The foot of our desk monitor is a bare steel plate, and it needs a cover that hides it from above and at the edge. Measure from the swivel axis and the desk, with y to the rear.

- Plate: from 3.5 to 6 mm up. Its edge is an arc of 121.8 mm radius about y = -38, cut straight at y = -129.8, with 31.8 mm corners. Six 3.4 mm holes, reached from below, lie at (±45, -25), (±47, 37) and (±58, -88). Two 40 mm windows are centred at (±82, 8).
- Column: a 72 mm collar turns on the axis from 11.7 mm upwards. Behind the axis the column overhangs the foot from 16 mm up.
- Swivel stop: a lug sweeps out to 47 mm radius, up to 11.7 mm high.

The foot may cover 300 x 250 mm. People will lean a hand on it. Dry office; 100,000 a year.

This is a visible shell with a shaped edge, so it is moulded in ABS with 2.2 mm walls. The rim has a radius of 125 mm and a flat front at y = -133, which leaves about 1 mm round the plate. It starts 2 mm above the desk: low enough to hide the plate, and clear of the desk.

The top is at 15 mm, 1 mm under the column's overhang. Its underside, at 12.8 mm, passes 1.1 mm over the lug. The 73.6 mm opening leaves 0.8 mm round the collar.

A hand would dent a wide flat roof, so a ring rib of 82 mm radius about y = -30 stands on the plate. It bridges the plate's two windows, about 35 mm at each. Its nearest point is 51 mm from the axis, outside the lug's sweep. Six 6.2 mm bosses, four of them on the rib, also reach the plate. Their 2.3 mm pilots take 2.9 mm tapping screws from below. The pilots stop 1.4 mm short of the top face, so nothing shows.

CAD program (FreeCAD, mm):

```python
"""Base cover."""

import FreeCAD as App
import Part
from FreeCAD import Vector
from math import atan2, cos, pi, radians, sin, sqrt, tan

DRAFT, WALL, RIB = 1, 2.2, 1.2  # mouldings
BOSS = (6.2, 2.3)
BASE_R, BASE_FLAT, BASE_Y, BASE_BLEND = 125, 95, -38, 35
BASE_GAP, BASE_RIM, BASE_H, BEVEL = 2, 7, 15, 57
FOOT_H = 3.5
BASE_T = 2.5
BASE_RIB_R = 82
BASE_RIB_Y = -30
BASE_SCREWS = [(-45, -25), (45, -25)] + [(BASE_RIB_R * cos(radians(a)), BASE_RIB_Y + BASE_RIB_R * sin(radians(a))) for a in (55, 125, 225, 315)]
COLLAR_D = 72


def pads(places, size, z0, z1, angle=DRAFT):
    """Round extrusions from z0 to z1 that narrow by their draft angle; size is a diameter."""
    height = abs(z1 - z0)
    return [
        Part.makeCone(
            size / 2,
            size / 2 - height * tan(radians(angle)),
            height,
            Vector(x, y, z0),
            Vector(0, 0, 1 if z1 > z0 else -1),
        )
        for x, y in places
    ]


def base_outline(by, z):
    r, flat, blend = BASE_R - by, by - BASE_FLAT, BASE_BLEND - by
    # centre of the right-hand corner blend
    y = BASE_BLEND - BASE_FLAT
    x = sqrt((BASE_R - BASE_BLEND) ** 2 - y**2)
    # where the blend meets the large arc
    end = atan2(y, x)
    tx, ty = r * cos(end), r * sin(end)
    # halfway along the blend
    mid = (end - pi / 2) / 2
    mx, my = x + blend * cos(mid), y + blend * sin(mid)

    def point(px, py):
        return Vector(px, BASE_Y + py, z)

    return Part.Wire([
        Part.LineSegment(point(-x, flat), point(x, flat)).toShape(),
        Part.Arc(point(x, flat), point(mx, my), point(tx, ty)).toShape(),
        Part.Arc(point(tx, ty), point(0, r), point(-tx, ty)).toShape(),
        Part.Arc(point(-tx, ty), point(-mx, my), point(-x, flat)).toShape(),
    ])


def base_body(wall):
    rim, top = BASE_RIM - wall / 2, BASE_H - wall
    rim_by = wall + (rim - BASE_GAP) * tan(radians(DRAFT))
    top_by = rim_by + (top - rim) * tan(radians(BEVEL))
    body = Part.makeLoft(
        [base_outline(wall, BASE_GAP), base_outline(rim_by, rim), base_outline(top_by, top)],
        True,
        True,
    )
    # the level edges above the open bottom
    edges = [e for e in body.Edges if e.BoundBox.ZLength < 0.1 and e.CenterOfMass.z > BASE_GAP + 1]
    return body.makeFillet(3 - wall, edges)


seat = FOOT_H + BASE_T
root = BASE_H - WALL + 0.8

rib = pads([(0, BASE_RIB_Y)], 2 * BASE_RIB_R + RIB, BASE_H - WALL, seat, 0.5)[0].cut(
    pads([(0, BASE_RIB_Y)], 2 * BASE_RIB_R - 1, seat, BASE_H - WALL, 0.5)[0]
)
collar = Part.makeCylinder((COLLAR_D + 1.6) / 2, BASE_H - seat, Vector(0, 0, seat))

result = (
    base_body(0)
    .cut(base_body(WALL))
    .fuse(rib)
    .fuse(pads(BASE_SCREWS, BOSS[0], root, seat))
    .cut(pads(BASE_SCREWS, BOSS[1], seat, root, 0.5))
    .cut(collar)
    .removeSplitter()
)
Part.show(result)
```
